We need the long middle piece of a robot's upper arm, between two turned aluminium end pieces. Measured from the shoulder end, the end pieces' butt faces stand at 0 and 384.2 mm. Both are Ø108 outside, and the arm should run on flush. From each face a spigot of Ø100.9 reaches 12 mm inward, with an inner edge of Ø94. The joints are permanent.

Four wires run inside, and straps for a Ø108 arm hold a conduit outside. In a collision the shoulder end is bent with 730 N m. In normal work stiffness counts more: 12.5 kg hangs 980 mm beyond the middle of this piece, which should add no more than 0.5 mm of sag there. It works indoors; 4,000 a year.

A constant round section at 4,000 a year suits a stock extrusion, sawn and faced to 384.2 mm. 6061-T6 welds well to the aluminium ends.

The outside is given, so the wall sets the stiffness. With 4 mm, the payload's 120 N m bends the tube by about 0.38 milliradian over its length, or 0.37 mm at the load. A 3 mm wall would nearly use up the 0.5 mm.

An extruded bore is not true enough to centre the spigots, so I bore both ends to Ø101, 13 mm deep. That clears the 12 mm spigots by 1 mm and runs out to the Ø100 bore over 2 mm, without a sharp step. The wall there is 3.5 mm, and 730 N m gives 25 MPa, well under the roughly 110 MPa that 6061 keeps beside a weld.

The part in CadQuery (millimetres):

```python
"""Upper arm tube."""

import cadquery as cq

UPPER_ARM = 612.7
UPPER_ARM_OFFSET = 176
LARGE_PORT_Z = 87.5
MEDIUM_PORT_X = 68
LARGE_PORT_X = UPPER_ARM_OFFSET - LARGE_PORT_Z
LEAD_IN = 0.5
UPPER_R = 54
UPPER_WALL = 4
FLARE_LENGTH = 42
COLLAR_LENGTH = 30
TUBE_SPIGOT = 12
TUBE_SEAT = 0.5
UPPER_SPAN = UPPER_ARM - LARGE_PORT_X - MEDIUM_PORT_X
UPPER_TUBE = UPPER_SPAN - FLARE_LENGTH - COLLAR_LENGTH

r = UPPER_R
wall = UPPER_WALL
length = UPPER_TUBE

bore, seat, deep = r - wall, r - wall + TUBE_SEAT, TUBE_SPIGOT + 1
end = [(r, 0), (seat + LEAD_IN, 0), (seat, LEAD_IN), (seat, deep), (bore, deep + 2)]  # bored for the spigot
tube = (
    cq.Workplane("XZ")
    .polyline([*end, *[(x, length - z) for x, z in end[::-1]]])
    .close()
    .revolve(360, (0, 0), (0, 1))
)

result = tube
```
